- Holds a shock absorber under a 12 mm steel plate and catches a runaway carriage; when the absorber is used up, it is the solid stop.
- Absorber: M27 x 1.5 body 100 mm long, nose 25 mm, rod 8 mm and 35 mm out of the nose, stroke 25 mm. Its axis lies 42 mm below the plate.
- The striking dog is 30 mm wide and its top is 38 mm below the plate.
- Load: 277 J over the stroke, 11.1 kN on average.
- Room: 62 mm below the plate to the moving beam, but 59 mm to a hatch cover on it that passes under the block; 25 mm from the absorber's axis to a beam ear, but 20.8 mm to the screw heads that stand out of it; from 104 mm behind the solid stop face a gear unit hangs 17 mm below the plate, and from 118 mm it reaches deeper.
- Yearly need: 80, in oil and scale.

The blow acts 42 mm below the plate, so the block wants to tip: 11.1 kN × 42 mm = 466 N m. A long base answers that. The block is milled from 6061, 36 x 110 x 58 mm.

The absorber screws in from behind until its nose meets a 10 mm wall with a 9 mm hole for the rod. That wall is also the solid stop. In front of it a notch, 15 mm long and 23 mm high, lets the dog in under the block with 3 mm to spare.

Two M10 threads and a 10 mm dowel hole face the plate. The forward screw stands 58 mm from the rear edge and would see 8 kN if it held the tipping alone. The dowel backs up friction against sliding. Under the absorber's thread only 2.5 mm of metal is left, the price of 4 mm clearance over the beam and only 1 mm over its hatch cover.

The part in build123d (millimetres):

```python
"""Stop block. The dog comes from -Y; the buffer (the shock absorber) is screwed in from +Y until its nose seats.

Z = 0 is the plate's underside; Y = 0 is the middle of the block's length, 40 behind the solid stop face.
BLOCK_TOP and BUFFER_Z are heights in the machine, of the plate's underside and of the buffer's axis.
"""

from build123d import *

PITCH = {4: 0.7, 5: 0.8, 6: 1, 8: 1.25, 10: 1.5, 16: 1.5, 20: 1.5, 25: 1.5, 27: 1.5}  # M16 and above are fine threads
REAM_STOCK = 0.2
REAM_RUNOUT = 0.6
PRESS = 0.02
BLOCK_TOP = 247
STOP_W = 36
STOP_L = 110
STOP_H = 58
STOP_NOTCH, STOP_WALL, STOP_THREAD = (15, 23), 10, 20  # the dog runs into the notch and ends on the wall
STOP_SCREW_YS, STOP_DOWEL_Y, STOP_DOWEL_DEPTH = (-3, 39), 18, 14
BUFFER_D = 27
BUFFER_ROD = 8
BUFFER_Z = 205
BUFFER_DEPTH = STOP_L - STOP_NOTCH[0] - STOP_WALL
DOWN = (Align.CENTER, Align.CENTER, Align.MAX)


def facing(point, way):
    return Plane(point, z_dir=way).location


def blind(d, depth):
    Cylinder(d / 2, depth, align=DOWN, mode=Mode.SUBTRACT)


def core(d):
    return round(d - PITCH[d] + 0.01, 1)


def pilot(d):
    """The stock drill before a reamer."""
    return round(20 * (d - REAM_STOCK)) / 20


def tapped(d, depth):
    """A blind thread, drilled two pitches deeper."""
    blind(d, depth)
    blind(core(d), depth + 2 * PITCH[d])


def reamed(d, depth):
    """A blind dowel hole; the drill goes a little deeper than the reamer."""
    blind(d, depth)
    blind(pilot(d), depth + REAM_RUNOUT)


BUFFER_MOUTH = facing((0, STOP_L / 2, BUFFER_Z - BLOCK_TOP), (0, 1, 0))

with BuildPart() as stop:
    Box(STOP_W, STOP_L, STOP_H, align=DOWN)
    with Locations((0, -STOP_L / 2, -STOP_H)):
        Box(STOP_W, *STOP_NOTCH, align=(Align.CENTER, Align.MIN, Align.MIN), mode=Mode.SUBTRACT)
    with Locations(BUFFER_MOUTH):
        blind(BUFFER_D, BUFFER_DEPTH - 2 * PITCH[BUFFER_D])
        blind(core(BUFFER_D), BUFFER_DEPTH)
        Hole((BUFFER_ROD + 1) / 2)
    with Locations(*[(0, y) for y in STOP_SCREW_YS]):
        tapped(10, STOP_THREAD)
    with Locations((0, STOP_DOWEL_Y)):
        reamed(10 - PRESS, STOP_DOWEL_DEPTH)

result = stop.part
```
